- Side wall of a carrier's load bed; it keeps the lower crates on the bed. The same piece serves left and right.
- Datum: the bed's centre line and the floor's upper face.
- Bed rail: outer face at 262 mm, top 1.5 mm below the datum. The floor sheet's edge lies at 274 mm. The board is fixed to both; both are steel.
- Crates: up to 260 mm from the centre line, in a row 1,095 mm long. They are set in by hand from above.
- Two M6 rope cleats on the outside, 590 mm apart, equally far from mid-length.
- Load: 0.41 kN sideways on a 15° cross slope before the bed levels.
- Knocks, rain, bare hands.
- 40 a year.

Crates dropped in by hand need a mouth wider than they are. The board starts on the rail's outer face, leans out by 31° past the edge of the floor, and then stands upright at 287 mm. That gives about 26 mm beside each crate below the rim, and 13 mm at the mouth itself.

A rim 14 mm wide is folded inward along the top. It stiffens the long free edge and gives hands a rounded one, and it stops 13 mm short of the crates. The board stands 79 mm above the floor: enough to hold a crate's foot, and low enough to reach over.

The material is DC01 sheet, 1.5 mm, laser-cut with two folds. Bare, it would rust in the rain, so the board is painted with the bed once it is welded on. It is 1,100 mm long. Both upper corners are cut back by 35 mm, so no sharp corner sticks out. The rim's cut edge faces the crates, where bare hands go, and square corners or a raw laser-cut edge could cut them. So the rim's two free corners are rounded to 5 mm, and all cut edges are deburred on both faces before the sheet is folded.

Two 6.6 mm holes for the cleats lie in the sloping part, 15 mm below the fold. Everything is symmetrical about mid-length, so one piece fits both sides.

CAD program (build123d, mm):

```python
"""Side board. x runs from mid-length and y from the bed's centre line; z = 0 lies 137.5 mm below the floor's upper face."""

import math
from functools import cache
from build123d import *

ENDS = (-1, 1)
BED_X1 = 505
BED_Y = 262
BED_UNDER = 96
BED_T = 1.5
BED_BEND_R = 2
SIDE_X0, SIDE_Y, SIDE_KNEE, SIDE_BELLY, SIDE_TOP, SIDE_CUT = -595, 287, 116, 156, 216, 35
SIDE_L = BED_X1 - SIDE_X0
CLEAT_DX = 295


def folded(points, t, r, plane=Plane.XZ):
    """The section of sheet, t thick, bent to an inner radius r along a centre line."""
    line = [Vector(*p) for p in points]
    ways = [(b - a).normalized() for a, b in zip(line, line[1:])]
    normals = [Vector(-w.Y, w.X) for w in ways]
    mitres = [normals[0], *((a + b) / (1 + a.dot(b)) for a, b in zip(normals, normals[1:])), normals[-1]]
    left, right = ([p + m * s * t / 2 for p, m in zip(line, mitres)] for s in (1, -1))
    with BuildSketch(plane) as section:
        Polygon(*right, *reversed(left), align=None)
        for k in range(1, len(line) - 1):
            inner, outer = (left[k], right[k]) if ways[k - 1].cross(ways[k]).Z > 0 else (right[k], left[k])
            fillet(section.vertices().sort_by_distance(inner)[0], r)
            fillet(section.vertices().sort_by_distance(outer)[0], r + t)
    return section.sketch


FLARE = math.degrees(math.atan2(SIDE_Y - BED_Y - BED_T / 2, SIDE_BELLY - SIDE_KNEE))
ON_FLARE = Pos(0, SIDE_Y, SIDE_BELLY) * Rot(-FLARE - 90, 0, 0) * Pos(0, 15, BED_T / 2)


@cache
def make_side_board():
    y, half = BED_Y + BED_T / 2, SIDE_L / 2
    end = [(half, BED_UNDER - 5), (half, SIDE_BELLY + 6), (half - SIDE_CUT, SIDE_TOP - 8), (half - SIDE_CUT, SIDE_TOP + 5)]
    with BuildPart() as board:
        extrude(folded([(y, SIDE_KNEE), (SIDE_Y, SIDE_BELLY), (SIDE_Y, SIDE_TOP), (SIDE_Y - 14, SIDE_TOP)], BED_T, BED_BEND_R, Plane.YZ), half + 5, both=True)
        with BuildSketch(Plane.XZ):
            Polygon(*end, *((-x, z) for x, z in reversed(end)), align=None)
        extrude(amount=2 * SIDE_Y, both=True, mode=Mode.INTERSECT)
        fillet(board.edges().filter_by(Axis.Z).group_by(Axis.Y)[0], 5)  # the rim's free corners, for bare hands; all cut edges are deburred before folding
        with Locations(*(Pos(s * CLEAT_DX, 0, 0) * ON_FLARE for s in ENDS)):
            Hole(3.3, 5)
    return board.part


result = make_side_board()
```
